Heat from a robot joint's round drive board goes into this plate and on to the housing through four M3 standoffs at radius 49.5, at 45, 135, 225 and 315° from the wire port; the plate lies in a Ø109 housing, and 18,000 are needed a year. At its centre it holds a plastic bush, pressed into a Ø20 seat, in which a cable tube turns. The board's solder pins reach down into it and must stay clear: two sockets at 0°, 33 out and 11 to each side, need free space from 29 outward, and one at 90°, 22 out, needs a field 20 across and 7 along the radius, while wires pass the edge at 0° over a width of 48, and at 90° and 270° over 14, from 36 outward.

Everything here is a cut through a flat sheet, so at 18,000 a year the plate is stamped from 2 mm 5052-H32, which conducts well and stays flat under the board. Only the Ø20 bore is reamed afterwards, because the bush that guides the tube presses into it.

The disc is Ø106, 1.5 clear of the housing all round, to keep as much metal under the board as the wires allow. The port notch starts 29 out and is 48 wide, so it frees both the wires and the pins of two sockets. The third socket gets a 20 x 7 window, with 10.5 of metal between it and the notch behind.

Closed holes for the standoffs would leave a web of 53 − 49.5 − 1.7 = 1.8, less than the sheet's thickness. They are 3.4 wide slots, open to the edge. Notch corners have 2 mm radii for the punch.

CAD program (FreeCAD, mm):

```python
"""Large heat plate."""

import FreeCAD as App
import Part
from FreeCAD import Vector

CLEAR = {3: 3.4}
post_r = 49.5
posts = (45, 135, 225, 315)
tube_r = 10
brake_at = 270
reader_at = 90
# board
board_r = 53
port_notch = 48
notch_r = 36
pin_window = (20, 7)
sockets = {"port": (0, 33, 11), "tube": (90, 22, 0)}
HEAT_PLATE_THICK = 2
LEAD_NOTCH = 14
NOTCH_ROUND = 2
UP = Vector(0, 0, 1)


def notch(angle, start, width):
    """A rounded notch from the radius start outwards."""
    box = Part.makeBox(40, width, HEAT_PLATE_THICK, Vector(start, -width / 2, 0))
    corners = [e for e in box.Edges if e.BoundBox.ZLength > HEAT_PLATE_THICK / 2]
    return box.makeFillet(NOTCH_ROUND, corners).rotated(Vector(), UP, angle)


def slot(length, width):
    """A slot along x, with its length between the centres of its ends."""
    h, r = length / 2, width / 2
    outline = Part.Wire([
        Part.LineSegment(Vector(-h, -r, 0), Vector(h, -r, 0)).toShape(),
        Part.Arc(Vector(h, -r, 0), Vector(h + r, 0, 0), Vector(h, r, 0)).toShape(),
        Part.LineSegment(Vector(h, r, 0), Vector(-h, r, 0)).toShape(),
        Part.Arc(Vector(-h, r, 0), Vector(-h - r, 0, 0), Vector(-h, -r, 0)).toShape(),
    ])
    return Part.Face(outline).extrude(UP * HEAT_PLATE_THICK)


# A disc on the standoffs, notched for the wires of the side port, the reader and the brake
disc = Part.makeCylinder(board_r, HEAT_PLATE_THICK)
cuts = [
    notch(0, sockets["port"][1] - 4, port_notch),
    notch(reader_at, notch_r, LEAD_NOTCH),
    notch(brake_at, notch_r, LEAD_NOTCH),
    Part.makeCylinder(tube_r, HEAT_PLATE_THICK),
]

# Cut back under the pins of the three power sockets, and slotted for the standoffs
angle, r, aside = sockets["tube"]
window = slot(pin_window[0] - pin_window[1], pin_window[1]).rotated(Vector(), UP, 90)
cuts.append(window.translated(Vector(r, aside, 0)).rotated(Vector(), UP, angle))
for a in posts:
    cuts.append(slot(10, CLEAR[3]).translated(Vector(post_r + 5, 0, 0)).rotated(Vector(), UP, a))

result = disc.cut(cuts)
Part.show(result)
```
